Design the fixed core of a drone's outer-rotor motor. It carries the windings and the shaft's bearings, and sits on the arm's end. Heights are from the mounting face, upward.

- Mounting: a plinth 33 mm square and 3 mm high, with a 28.1 mm recess, 1.7 mm deep, and four M4 screws on a 36 mm circle, on the square's diagonals, that reach 6 mm above the face.
- Motor lead: comes up through a 16 mm hole in the arm's end, 32 mm from the axis, off the middle of one side of the plinth.
- Bearings: two, 12 × 24 × 6 mm, at −1.5 to 4.5 mm and at 11 to 17 mm, with 6.5 mm spacers between their outer rings and between their inner rings.
- Stator: 48 mm bore, 79 mm outside, its stack from 6 to 16 mm; the coils hang 2.5 mm lower.
- Turning magnet ring: 83 mm bore, lower edge at 3 mm. The bell that carries it turns above the part, from 19.5 mm up.
- Loads: 75 N of thrust, pulling the shaft up, and 3.2 N m of torque, at up to 4,400 rpm.
- Cooling air must pass from below, both through the coils and inside the stator.
- Outdoor use, with rain and spray.
- Quantity: 1,200 a year.

Everything here is concentric, so the part is turned from 6061-T6, which also carries heat out of the windings.

- One 24.02 mm bore runs up from below and takes both bearings, so they line up. They slip in and are held by retaining compound.
- The bore ends in a lip of 21 mm, 1.5 mm thick. Thrust pulls the bearings up against it: 75 N / (π × 24 × 1.5) = 0.7 MPa.
- The lower bearing sits partly inside the 28 mm pilot, which keeps the motor low. The part's top, at 18.5 mm, stays 1 mm below the bell.
- The stator is bonded on a 47.96 mm seat and rests on a 51 mm shoulder at 6 mm.
- A flange of 80 × 2 mm guards the coils and ends 1 mm below the magnet ring. Six 12 mm holes let air up to the coils; the one above the arm's 16 mm hole also passes the motor lead.
- Four slots of 16 × 5 mm carry air inside the stator. They lie between the M4 threads, just outside the plinth, and leave 4.5 mm of wall round the bearings.
- The threads are 8 mm deep, for 6 mm of screw.

The part in build123d (millimetres):

```python
"""Motor base."""

import math
from functools import cache
from build123d import *

LEAD_IN = 0.5
PITCH = {3: 0.5, 4: 0.7, 5: 0.8, 6: 1.0, 10: 1.0}
DRILL_POINT = 140
BEARING_D = 24
BEARING_W = 6
BEARING_SEAT = BEARING_D + 0.02
PILOT_D, PILOT_H, BASE_D, BASE_T, LIP_D = 28, 1.5, 80, 2, 21
STATOR_BORE = 48
STACK = (6, 16)
BASE_H, UPPER_BEARING = 18.5, 11
MOTOR_PCD, VENT_R, VENT_D = 36, 32, 12  # four M4 on a 36 circle
AIR_SLOT, AIR_R = (16, 5), 19
MOTOR_SCREWS = [(sx * MOTOR_PCD / 2 / math.sqrt(2), sy * MOTOR_PCD / 2 / math.sqrt(2)) for sx in (1, -1) for sy in (1, -1)]
Z = Vector(0, 0, 1)
CUT = Mode.SUBTRACT


def rod(d, start, way, length, mode=Mode.ADD):
    add(Solid.make_cylinder(d / 2, length, Plane(start, z_dir=way)), mode=mode)


def cone(d0, d1, start, way, length, mode=Mode.ADD):
    add(Solid.make_cone(d0 / 2, d1 / 2, length, Plane(start, z_dir=way)), mode=mode)


def bore(d, start, way, depth, lead_in=0):
    rod(d, start, way, depth, CUT)
    if lead_in:
        cone(d + 2 * lead_in, d, start, way, lead_in, CUT)


def point_of(d):
    """The height of a drill's point."""
    return d / 2 / math.tan(math.radians(DRILL_POINT / 2))


def drilled_for(size, depth):
    """How deep the core hole of a blind thread goes."""
    return depth + 3 * PITCH[size]


def tapped(size, start, way, depth):
    """A blind thread and its core hole."""
    core, deep = size - PITCH[size], drilled_for(size, depth)
    bore(size, start, way, depth)
    bore(core, start, way, deep)
    cone(core, 0, Vector(start) + way * deep, way, point_of(core), CUT)


def outline(corners, plane=Plane.XY):
    """A sketch from corners (x, y) or (x, y, radius)."""
    spots, runs = [Vector(c[0], c[1]) for c in corners], []
    for k, (corner, spot) in enumerate(zip(corners, spots)):
        back, on = (spots[k - 1] - spot).normalized(), (spots[(k + 1) % len(spots)] - spot).normalized()
        r, half = corner[2] if len(corner) > 2 else 0, math.radians(back.get_angle(on)) / 2
        runs.append([spot + back * (r / math.tan(half)), spot + (back + on).normalized() * (r / math.sin(half) - r), spot + on * (r / math.tan(half))] if r else [spot])
    edges = []
    for run, after in zip(runs, runs[1:] + runs[:1]):
        edges += [Edge.make_three_point_arc(*run)] if len(run) > 1 else []
        edges += [Edge.make_line(run[-1], after[0])] if (after[0] - run[-1]).length > 1e-5 else []
    return plane * Face(Wire(edges))


def turned(profile, mode=Mode.ADD):
    """Revolves a profile of (diameter, z) about z."""
    revolve(outline([(d / 2, z) for d, z in profile], Plane.XZ), Axis.Z, mode=mode)


def ring_of(count, radius, start=0):
    return [(radius * math.cos(math.radians(start + 360 * k / count)), radius * math.sin(math.radians(start + 360 * k / count))) for k in range(count)]


def pierce(spots, d, thickness):
    """Holes through a plate that lies on z = 0."""
    add([Solid.make_cylinder(d / 2, thickness, Plane((x, y, 0))) for x, y in spots], mode=CUT)


BEARING_TOP = UPPER_BEARING + BEARING_W
BASE_PROFILE = [(PILOT_D - 0.6, -PILOT_H), (PILOT_D, -PILOT_H + 0.3), (PILOT_D, 0), (BASE_D, 0), (BASE_D, BASE_T), (STATOR_BORE + 3, BASE_T), (STATOR_BORE + 3, STACK[0]), (STATOR_BORE - 0.04, STACK[0]),
                (STATOR_BORE - 0.04, BASE_H - LEAD_IN), (STATOR_BORE - 1, BASE_H)]
BASE_BORE = [(BEARING_D + 0.6, -PILOT_H), (BEARING_SEAT, -PILOT_H + 0.3), (BEARING_SEAT, BEARING_TOP), (LIP_D, BEARING_TOP), (LIP_D, BASE_H)]
BASE_THREAD = 8


@cache
def make_motor_base():
    with BuildPart() as base:
        turned(BASE_PROFILE + BASE_BORE[::-1])
        for x, y in MOTOR_SCREWS:
            tapped(4, (x, y, 0), Z, BASE_THREAD)
        pierce(ring_of(6, VENT_R), VENT_D, BASE_T)
        with BuildSketch():
            with PolarLocations(AIR_R, 4):
                SlotOverall(*AIR_SLOT, rotation=90)
        extrude(amount=BASE_H, mode=CUT)
    return base.part


result = make_motor_base()
```
